Along the back of a sanding head hangs a rubber skirt that keeps dust in. A rail has to carry it from the hood.

Requirements:
- Hood: vertical 2 mm wall. The rail lies on its inner face, held by two M4 screws 72 mm either side of the middle and 8 mm above the wall's lower edge.
- Skirt: 470 mm long, 1.5 mm thick, pressed on by a strip 20 mm wide and 3 mm thick. Six M4 screws at 89 mm pitch pass through both.
- The skirt leaves the hood leaning 23° rearward from the wall, clamped wholly below the wall's edge.
- All screws go in from outside; nobody can hold a nut inside.
- End plates stand 500 mm apart.
- Load: rubber dragging on the work. Dusty, sometimes wet.
- 30 rails a year.

One bend does the job: a leg against the hood and a lip at the skirt's angle. The rail is laser-cut from 2 mm 5052-H32, which folds well and needs no paint, and is bent by 23°.

It is 470 mm long like the skirt, leaving 15 mm to each end plate. The leg is 26 mm high with its two holes 16 mm above the bend. As the hood's holes are 8 mm above its edge, the bend lies 8 mm below that edge and the whole lip is free.

The lip is 24 mm. The 20 mm strip starts 3 mm from the bend, past its curve, and ends 1 mm short of the edge.

A thread cut in 2 mm sheet would have under three turns of M4. All eight holes are therefore 5.4 mm, for clinch nuts pressed in from the inside. They can't turn, so every screw is driven from outside with one tool.

CAD program (CadQuery, mm):

```python
"""Rear rail. Origin in the middle of the bend, on the face that lies against the hood, 8 below the wall's lower edge; y points rearward, z up the wall."""

import math
import cadquery as cq

SKIRT_L = 470
RAIL_T, RAIL_R, RAIL_H, RAIL_HOLE, RAIL_LIP, RAIL_X = 2, 2, 26, 16, 24, 72
REAR_FLARE = 23
STRIP_W = 20
STRIP_FROM = 3
STRIP_PITCH = 89
STRIP_XS = [(k - 2.5) * STRIP_PITCH for k in range(6)]
CLINCH_HOLE = {4: 5.4, 6: 8.7}


def polar(radius, degrees, centre=(0, 0)):
    return centre[0] + radius * math.cos(math.radians(degrees)), centre[1] + radius * math.sin(math.radians(degrees))


def lip(flare):
    """The face of a rail's lip, y along it."""
    return cq.Plane(origin=(0, 0, 0), xDir=(1, 0, 0), normal=(0, *polar(1, flare)[::-1])) if flare == 90 else cq.Plane(
        origin=(0, 0, 0), xDir=(1, 0, 0), normal=(0, *polar(1, flare))
    )


flare = REAR_FLARE

lip_edge = polar(RAIL_LIP, flare - 90)
outer_bend = (-RAIL_T, -RAIL_T * math.tan(math.radians(flare / 2)))

part = (
    cq.Workplane("YZ", origin=(-SKIRT_L / 2, 0, 0))
    .polyline([
        (0, RAIL_H),
        (0, 0),
        lip_edge,
        polar(RAIL_T, flare - 180, lip_edge),
        outer_bend,
        (-RAIL_T, RAIL_H),
    ])
    .close()
    .extrude(SKIRT_L)
)
part = part.edges(cq.selectors.NearestToPointSelector((0, *outer_bend))).fillet(RAIL_R + RAIL_T)
part = part.edges(cq.selectors.NearestToPointSelector((0, 0, 0))).fillet(RAIL_R)

# on the leg
part = (
    part.copyWorkplane(cq.Workplane("XZ"))
    .pushPoints([(x, RAIL_HOLE) for x in (-RAIL_X, RAIL_X)])
    .circle(CLINCH_HOLE[4] / 2)
    .cutBlind(RAIL_T)
)

# on the lip
result = (
    part.copyWorkplane(cq.Workplane(lip(flare)))
    .pushPoints([(x, STRIP_FROM + STRIP_W / 2) for x in STRIP_XS])
    .circle(CLINCH_HOLE[4] / 2)
    .cutBlind(-RAIL_T)
)
```
